- Takes in a machine's compressed air at a box wall and shares it between two branches.
- Datum: the centre of the G1 inlet, which opens toward the wall.
- Two G1/2 outlets face away from the wall. One carries a regulator with a body 50 mm square, the other a valve 40 mm square; they stand one above the other. Each goes on by a union nut, as they stand too close to be turned.
- A pressure switch, G1/4 and 28 mm across, points sideways toward a terminal box. That box starts 38 mm from the datum and reaches 33 mm above it.
- On the other side a door frame starts 39 mm away.
- Room: 44 mm below the datum, 150 mm above.
- Two spare G1/4 ports face the wall, behind the outlets, and are shut by plugs.
- The manifold is held by the wall alone, and carries both branches.
- Air at 6 bar. 50 a year.

Pipe fittings could make the same branches, but they would leave many joints to leak and nothing firm to bolt to the wall. One block does both jobs.

It is sawn from 50.8 mm square bar of 6061, 160 mm long, and then only drilled and tapped. The G1 thread, 33.25 mm across, leaves 8.8 mm of wall each side. At 6 bar the stress there is 0.6 × 33.25 / (2 × 8.8) = 1.1 MPa.

A 19 mm bore from the top joins inlet and outlets; its mouth is threaded G1/2 for a plug. The two bodies need 25 + 20 = 45 mm between centres, so the outlets are 47 mm apart, at 47 and 94 mm. The switch port sits at 70 mm, which holds the switch above the terminal box.

Four M5 threads in the wall face, at 24 mm below the inlet and 117 mm above, hold the block near both ends against the branches' weight. Two more G1/4 ports open in that face.

The model, in build123d:

```python
"""Air manifold. The origin is the mouth of the G1 inlet, against the box's wall."""

from math import radians, tan
from build123d import *

G18 = 9.73
G14 = 13.16
G12 = 20.96
G1 = 33.25
PITCH = {3: 0.5, 4: 0.7, 5: 0.8, 6: 1, 8: 1.25, 10: 1.5, 12: 1.75, G18: 0.907, G14: 1.337, G12: 1.814, G1: 2.309}
TAP_DRILL = {3: 2.5, 4: 3.3, 5: 4.2, 6: 5, 8: 6.8, 10: 8.5, 12: 10.2, G18: 8.8, G14: 11.8, G12: 19, G1: 31}


def grid(us, vs):
    return [(u, v) for u in us for v in vs]


def both(*values):
    return [s * v for v in values for s in (-1, 1)]


AIR_OUTLET_ZS = (47, 94)
MANIFOLD_SIZE, MANIFOLD_BELOW, MANIFOLD_ABOVE = 50.8, 32, 128
MANIFOLD_SCREWS = grid(both(17), [-24, 117])
AIR_SWITCH_Z, INLET_DEPTH, INLET_THREAD, PORT_THREAD = 70, 38, 18, 13


def rect(u0, u1, v0, v1, r=0):
    return [(u0, v0, r), (u1, v0, r), (u1, v1, r), (u0, v1, r)]


def sketch(plane, corners):
    """A face through corners (u, v), or (u, v, radius) where they are round."""
    with BuildSketch(plane) as face:
        Polygon(*[c[:2] for c in corners], align=None)
        for r in sorted({c[2] for c in corners if any(c[2:])}):
            fillet([face.vertices().sort_by_distance((*c[:2], 0))[0] for c in corners if c[2:] == (r,)], r)
    return face.sketch


def pad(axis, start, stop, corners, mode=Mode.ADD):
    """Extrudes a sketch along "x" (drawn in y, z), "y" (in x, z), "z" (in x, y) or a plane's normal."""
    plane, sign = {"x": (Plane.YZ, 1), "y": (Plane.XZ, -1), "z": (Plane.XY, 1)}[axis] if isinstance(axis, str) else (axis, 1)
    extrude(sketch(plane.offset(sign * start), corners), amount=stop - start, dir=plane.z_dir * sign, mode=mode)


def up(z, points):
    """Places on a face that looks up; left (-y), right and front (-x) likewise."""
    return [Location((x, y, z)) for x, y in points]


def left(y, points):
    return [Location((x, y, z), (90, 0, 0)) for x, z in points]


def right(y, points):
    return [Location((x, y, z), (-90, 0, 0)) for x, z in points]


def front(x, points):
    return [Plane((x, y, z), x_dir=(0, -1, 0), z_dir=(-1, 0, 0)).location for y, z in points]


def hole(places, d, depth):
    with Locations(*places):
        Cylinder(d / 2, depth, align=(Align.CENTER, Align.CENTER, Align.MAX), mode=Mode.SUBTRACT)


def drilled(places, d, depth):
    """A blind hole that ends in the drill's point."""
    hole(places, d, depth)
    with Locations(*[p * Pos(0, 0, -depth) for p in places]):
        Cone(0, d / 2, d / 2 / tan(radians(59)), align=(Align.CENTER, Align.CENTER, Align.MAX), mode=Mode.SUBTRACT)


def tapped(places, d, depth):
    """A blind thread, drilled three pitches deeper."""
    drilled(places, TAP_DRILL[d], depth + 3 * PITCH[d])
    hole(places, d, depth)


half, outlets = MANIFOLD_SIZE / 2, grid([0], AIR_OUTLET_ZS)
with BuildPart() as p:
    pad("z", -MANIFOLD_BELOW, MANIFOLD_ABOVE, rect(-half, half, -MANIFOLD_SIZE, 0))
    drilled(up(MANIFOLD_ABOVE, [(0, -half)]), TAP_DRILL[G12], MANIFOLD_ABOVE)
    hole(right(0, [(0, 0)]), TAP_DRILL[G1], INLET_DEPTH)
    hole(right(0, [(0, 0)]), G1, INLET_THREAD)
    for places, d in ((right(0, outlets), G14), (left(-MANIFOLD_SIZE, outlets), G12), (front(-half, [(-half, AIR_SWITCH_Z)]), G14), (up(MANIFOLD_ABOVE, [(0, -half)]), G12)):
        drilled(places, TAP_DRILL[d], half)
        hole(places, d, PORT_THREAD)
    tapped(right(0, MANIFOLD_SCREWS), 5, 12)

result = p.part
```
